Inside a rotor pylon, a radiator's fan blows hot air upward. Part that air from the cool air that comes in round the mast. Two for each aircraft, 24 a year.

Origin: the mast axis, at the top of four posts with M8 threads, which stand 285 and 555 mm from the mast, ±142 across.
- The radiator's foot, 300 x 310, stands over the posts with its middle at 420. It draws air from below through a core of 250 x 300.
- The air inlet reaches 215 from the mast.
- The cover's inside is 253 to each side at 258 from the mast, narrows by 9.6° a side and ends in a round of R223 about 420. Its ceiling is 197 up at 250 from the mast, falls 15° away from it and 2° to each side, and has R33 at its edges.
- A coolant tank with two M8 threads, 44 apart, stands at 335, 196 across; its hose of 12 leaves below. Two fan cables of 8 pass at 600, ±15 across, each in a rubber grommet for a hole of 16.

A floor under the radiator and a wall before it part the two airs, and one folded sheet gives both. I cut it from 2 mm 5052-H32 by laser and bend it once, by 90°, with an inside radius of 2.

The wall stands 258 from the mast, between the inlet's edge at 215 and the radiator's foot at 270. It is 498 wide and 191 high in the middle, falls 2° to each side and has rounded upper corners, like the ceiling. Wall and floor stay 3 to 5 mm from the cover, so that they don't rub on it; a foam strip closes the gap.

The floor has an opening of 240 x 270 under the core. The radiator's foot covers its rim all round and clamps the sheet on the posts through four holes of 9. Two more holes of 9 hold the tank. Three of 16 pass its hose and the fan cables.

The part in CadQuery (millimetres):

```python
"""Baffle. It parts the fan's hot air from the air that it draws. The foam strip on its edge is left out"""

import math
import cadquery as cq


def sin(angle):
    return math.sin(math.radians(angle))


def cos(angle):
    return math.cos(math.radians(angle))


def tan(angle):
    return math.tan(math.radians(angle))


PYLON_R, PYLON_TAIL_R, PYLON_SPAN, PYLON_H, PYLON_EDGE_R = 300, 230, 420, 695, 40
PYLON_FALL = 15
PYLON_FALL_X = 170
PYLON_CROWN = 2
PYLON_WALL = 7
PYLON_LEAN = math.degrees(math.asin((PYLON_R - PYLON_TAIL_R) / PYLON_SPAN))
BLOCK_Y = 15
RADIATOR_X = 420
RADIATOR_Z = 470
RADIATOR_POSTS = [(RADIATOR_X + dx, dy) for dx in (-135, 135) for dy in (-142, 142)]
BAFFLE_X, BAFFLE_T, BAFFLE_GAP, BAFFLE_OPENING, FAN_LEAD_X, FAN_LEAD_Y, BAFFLE_HOLE = 258, 2, 3, (240, 270), 600, BLOCK_Y, 16
TANK_AT = (335, 196)
TANK_SCREWS = (-22, 22)
CLEAR = {3: 3.4, 4: 4.5, 5: 5.5, 6: 6.6, 8: 9, 10: 11, 16: 17}


def pylon_plan(inset):
    big, small = PYLON_R - inset, PYLON_TAIL_R - inset
    a, b = (big * sin(PYLON_LEAN), big * cos(PYLON_LEAN)), (PYLON_SPAN + small * sin(PYLON_LEAN), small * cos(PYLON_LEAN))
    return (
        cq.Workplane("XY")
        .moveTo(*a)
        .threePointArc((-big, 0), (a[0], -a[1]))
        .lineTo(b[0], -b[1])
        .threePointArc((PYLON_SPAN + small, 0), b)
        .close()
    )


BAFFLE_Z, BAFFLE_BEND = RADIATOR_Z - BAFFLE_T, BAFFLE_X + 2 * BAFFLE_T
BAFFLE_HALF = math.floor((PYLON_R - PYLON_WALL - BAFFLE_GAP) / cos(PYLON_LEAN) - BAFFLE_BEND * tan(PYLON_LEAN))
BAFFLE_H = math.floor(PYLON_H - PYLON_WALL - BAFFLE_GAP - (BAFFLE_X - PYLON_FALL_X) * tan(PYLON_FALL) - 50 * tan(PYLON_CROWN) - BAFFLE_Z)
BAFFLE_HOLES = [(x, y, CLEAR[8]) for x, y in RADIATOR_POSTS] + [(TANK_AT[0] + dx, TANK_AT[1], CLEAR[8]) for dx in TANK_SCREWS] + [(*TANK_AT, BAFFLE_HOLE)]
BAFFLE_HOLES += [(FAN_LEAD_X, y, BAFFLE_HOLE) for y in (-FAN_LEAD_Y, FAN_LEAD_Y)]


def baffle_floor():
    blank = (
        cq.Workplane("XY")
        .box(PYLON_SPAN, 2 * BAFFLE_HALF, BAFFLE_T, centered=(False, True, False))
        .translate((BAFFLE_BEND, 0, 0))
    )
    opening = (
        cq.Workplane("XY")
        .center(RADIATOR_X, 0)
        .rect(*BAFFLE_OPENING)
        .extrude(BAFFLE_T)
        .edges("|Z")
        .fillet(10)
    )
    floor = pylon_plan(PYLON_WALL + BAFFLE_GAP).extrude(BAFFLE_T).intersect(blank).cut(opening)
    for x, y, d in BAFFLE_HOLES:
        floor = floor.cut(cq.Workplane("XY").center(x, y).circle(d / 2).extrude(BAFFLE_T))
    return floor


def baffle_wall():
    """In (y, z), from the top of the bend to the cover's crown."""
    eave = BAFFLE_H - BAFFLE_HALF * tan(PYLON_CROWN)
    return (
        cq.Workplane("YZ")
        .workplane(offset=BAFFLE_X)
        .polyline([(-BAFFLE_HALF, 2 * BAFFLE_T), (BAFFLE_HALF, 2 * BAFFLE_T), (BAFFLE_HALF, eave), (0, BAFFLE_H), (-BAFFLE_HALF, eave)])
        .close()
        .extrude(BAFFLE_T)
        .edges("|X")
        .edges("<Y or >Y")
        .edges(">Z")
        .fillet(PYLON_EDGE_R - PYLON_WALL)
    )


def baffle_bend():
    outer, inner = 2 * BAFFLE_T, BAFFLE_T
    return (
        cq.Workplane("XZ", origin=(BAFFLE_BEND, 0, 2 * BAFFLE_T))
        .moveTo(-outer, 0)
        .threePointArc((-outer * cos(45), -outer * sin(45)), (0, -outer))
        .lineTo(0, -inner)
        .threePointArc((-inner * cos(45), -inner * sin(45)), (-inner, 0))
        .close()
        .extrude(BAFFLE_HALF, both=True)
    )


result = baffle_floor().union(baffle_bend()).union(baffle_wall())
```
